Two cables leave a motor side by side, and either may be pulled with 100 N. Design the lower half of their clamp; the hood above is the upper half.

Zero is the flat seat on the motor's casting, midway between the cables. The cables' axes are 5 above it and 4 to each side; the jacket at -4 is 7 across, the one at +4 is 6.4. The seat has two 2.5 holes, 6 to each side, through a 4 mm wall.

The hood comes down with two ribs, 1.2 thick and 4 apart along the cables, which stop 6.2 above the seat and press 0.7 into the jackets. Its underside has a recess 7.0 along the cables, 20.8 across and 1.3 high. Above that, its bosses leave 17.6 free between them. Along the cables, ribs and recess are centred on the two holes. Pressed in by 0.7, the jackets push back with about 9 MPa over 6 mm of width; friction is 0.5.

It gets to 80 °C. Make 20,000 a year.

Each bite of a 1.2 mm rib holds 9 × 1.2 × 6 × 0.5 = 32 N. Two ribs here and two in the hood make four bites a cable, about 130 N against the 100 asked. The ribs stand opposite the hood's, 4 apart, so the jackets are pinched and not bent.

The piece is moulded in PA6-GF30, which stays stiff at 80 °C. Its base is 6.6 by 20.4 and 1.3 thick. It fills the hood's recess in height, so the hood's bosses hold its ends down and it needs no screws.

The ribs are 16.8 wide, to pass between the bosses, and have round seats that bite 0.7 into each jacket. They end 3.8 above the seat. That leaves 2.4 to the hood's ribs, so the ribs close on the cables and never on each other.

Two pegs, 2.5 long, take the pull along the cables into the casting. The one at 6 is 2.4 thick and the one at -6 is 2.9, so the saddle goes in one way only.

With two pegs alike, the saddle also goes in turned round. The 6.4 jacket then lies in the seat for the 7, which bites it by only 0.4, and its hold drops to 130 × (0.7 + 0.4) / (0.7 + 0.7) = 102 N, with next to nothing in hand. The 2.9 peg can't enter a 2.5 hole, so the casting's designer is asked to open the hole at -6 to 3.0 and leave the other at 2.5. The saddle doesn't go in without that.

CAD program (CadQuery, mm):

```python
"""Cable saddle. z = 0 lies on the casting's seat; x runs along the cables."""

from math import radians, tan
import cadquery as cq

DRAFT = 1
LEAD_IN = 0.4
MOTOR_CABLE_D, ENCODER_CABLE_D, CABLE_Y, CABLE_Z = 7, 6.4, 4, 5
JACKETS = ((-CABLE_Y, MOTOR_CABLE_D), (CABLE_Y, ENCODER_CABLE_D))
CLAMP_BITE = 0.7
CLAMP_RIB_T = 1.2
CLAMP_PITCH = 4
CLAMP_GAP = 2.4
SADDLE = (6.6, 20.4, 1.3)
SADDLE_RIB_W = 16.8
SADDLE_PEGS = ((-6, 2.9), (6, 2.4))  # y and diameter; they differ, so the saddle goes in one way only
SADDLE_PEG_L = 2.5


def clamp_ribs(root, tip, width):
    """Two ribs about x = 0, from the height root to the height tip, with a seat for each jacket."""
    height = tip - root
    ribs = (
        cq.Workplane("XY", origin=(0, 0, root))
        .rarray(CLAMP_PITCH, 1, 2, 1)
        .rect(CLAMP_RIB_T + 2 * height * tan(radians(DRAFT)), width)
        .extrude(height, taper=DRAFT)
    )
    for y, d in JACKETS:
        jacket = (
            cq.Workplane("YZ")
            .center(y, CABLE_Z + CLAMP_BITE)
            .circle(d / 2)
            .extrude(CLAMP_PITCH, both=True)
        )
        ribs = ribs.cut(jacket)
    return ribs


saddle = (
    cq.Workplane("XY")
    .placeSketch(cq.Sketch().rect(*SADDLE[:2]).vertices().fillet(1))
    .extrude(SADDLE[2], taper=DRAFT)
    .union(clamp_ribs(SADDLE[2], CABLE_Z - CLAMP_GAP / 2, SADDLE_RIB_W))
)
for y, d in SADDLE_PEGS:
    saddle = saddle.union(cq.Workplane("XY").center(0, y).circle(d / 2).extrude(-SADDLE_PEG_L))
saddle = saddle.faces("<Z").edges().chamfer(LEAD_IN)

result = saddle
```
